In a rotary gas switch, a pair of turning blades closes on a fixed contact under each busbar terminal. This is that contact. Heights are from the rotor's axis.

- Terminal: a 30 mm face looking down at 113 mm, tapped M10. The bolt's washer is 20 mm wide.
- Blades: 24 mm wide, reaching to 82 mm radius, in a plane 26 mm in front of the terminal's axis. Closed, they stand upright; they leave to the right.
- The empty pair closes to a 6.4 mm gap and can open to 9.9 mm. Its bevelled mouth is 10 mm wide.
- The blades' spring bolts sweep to 42.5 mm radius.
- Six of the nine contacts carry an arc ring, 18 mm in diameter and 7.5 mm thick. It is centred in the blades' plane, 19 mm to the right and 72 mm up.
- 630 A, 20 kA for 1 s, 24 kV, in SF6.
- 5,400 a year, all alike.

The terminal faces down and the blades stand upright in front of it, so the contact is an angle bent from one copper strip. There is no joint between the bolt and the blades.

The strip is 30 × 7.94 mm: 238 mm², or 2.6 A/mm². That thickness spreads the blades from 6.4 mm, so their spring bears on it. In the 10 mm mouth it leaves 1 mm each side for misalignment. The surface is silvered for both joints.

The upright leg ends at 62 mm, which gives 20 mm of overlap with the blades and clears their bolts by almost as much. Its lower corners have an 8 mm radius, because square ones would concentrate the field.

A round bite in the right edge seats the arc ring, on the side where the blades leave. It cuts into the rounded corner below, and alone would leave a nearly square point there, and a blunter one above. On the three contacts without a ring, both points would stand bare toward the open blades and concentrate the field, so both are rounded to 2 mm; the ring keeps 15 mm of its 18 mm long seat. The bend's inner radius is 10 mm, which leaves the washer 2 mm of flat. The bolt hole is only 10.2 mm, so the contact cannot shift far from the blades' plane.

The part in CadQuery (millimetres):

```python
"""Busbar contact."""

import cadquery as cq

BAR = 7.94
CROWN_V = 113
BLADE_OFFSET = -26  # the blades' plane, in front of the terminals
CONTACT_R = 62
CONTACT_W = 30
CONTACT_HOLE = 10.2
RUNNER_AT = (19, 72)
RUNNER = (18, 7.5)

front = BLADE_OFFSET - BAR / 2
back = front + BAR
under = CROWN_V - BAR

contact = (
    cq.Workplane("YZ")
    .polyline([
        (15, CROWN_V),
        (front, CROWN_V),
        (front, CONTACT_R),
        (back, CONTACT_R),
        (back, under),
        (15, under),
    ])
    .close()
    .extrude(CONTACT_W / 2, both=True)
)

# The bend, inside and outside
contact = contact.edges("|X").edges(cq.selectors.NearestToPointSelector((0, back, under))).fillet(10)
contact = contact.edges("|X").edges(cq.selectors.NearestToPointSelector((0, front, CROWN_V))).fillet(10 + BAR)

# The upright leg's lower corners
contact = contact.edges("|Y and <Z").fillet(8)

terminal_hole = (
    cq.Workplane("XY", origin=(0, 0, CROWN_V))
    .circle(CONTACT_HOLE / 2)
    .extrude(10, both=True)
)
runner_hole = (
    cq.Workplane("XZ", origin=(RUNNER_AT[0], BLADE_OFFSET, RUNNER_AT[1]))
    .circle((RUNNER[0] + 0.1) / 2)
    .extrude(BAR, both=True)
)

contact = contact.cut(terminal_hole).cut(runner_hole)

# The points that the runner's hole leaves on the leg's edge, above and below it
runner_seat = cq.selectors.NearestToPointSelector((RUNNER_AT[0], BLADE_OFFSET, RUNNER_AT[1]))
result = contact.faces(runner_seat).edges("|Y").fillet(2)
```
